- Base of a lifting eye on a corner of a robot arm's cast foot.
- It rests on a machined round pad about 104 mm across, with two M12 threads 36 mm apart. The middle between the threads is the datum.
- An upright steel frame, 15 mm thick and 70 mm wide at its bottom, stands on it parallel to the line of the screws. The frame's middle is 37.5 mm outward from that line.
- When the arm is lifted, the frame pulls straight up with 8.2 kN.
- The screws are tightened from above with a hexagon key, with the frame in place.
- Rain and dust; painted together with the frame.
- Each robot has four corners, so 400 a year.

The pull acts beside the screws, so this piece is a short lever and bending sets its thickness. Along the screws' line the moment is 8,200 N × 37.5 mm = 308 N m. The section there is 84 mm wide less two 13.5 mm holes. At 20 mm thick it sees 81 MPa, comfortable for S355; at 10 mm it would be 324.

Behind the screws the plate runs on for 40 mm. It heels on that edge, so the two screws share 8.2 × 77.5 / 40 = 16 kN. A shorter heel would load them more.

In front it ends at 55 mm, which is 10 mm beyond the frame and leaves room for the outer weld. On the inner side 21 mm remain between the screws' 18 mm heads and the frame, enough for a key.

The outline, with R10 corners, is cut by laser from plate, and the two holes are drilled in a jig.

The part in CadQuery (millimetres):

```python
"""Lifting foot."""

import cadquery as cq

CLEAR = {3: 3.4, 4: 4.5, 5: 5.5, 6: 6.6, 8: 9, 10: 11, 12: 13.5, 16: 17.5, 20: 22, 24: 25}

LIFT_SCREW_SPAN = 36
LIFT_FOOT = 20
LIFT_FRAME_Y = 45

result = (
    cq.Workplane("XY", origin=(0, -40, 0))
    .box(2 * 42, 40 + LIFT_FRAME_Y + 10, LIFT_FOOT, centered=(True, False, False))
    .edges("|Z")
    .fillet(10)
    .faces(">Z")
    .workplane(origin=(0, 0, LIFT_FOOT))
    .pushPoints([(LIFT_SCREW_SPAN / 2, 0), (-LIFT_SCREW_SPAN / 2, 0)])
    .hole(CLEAR[12])
)
```
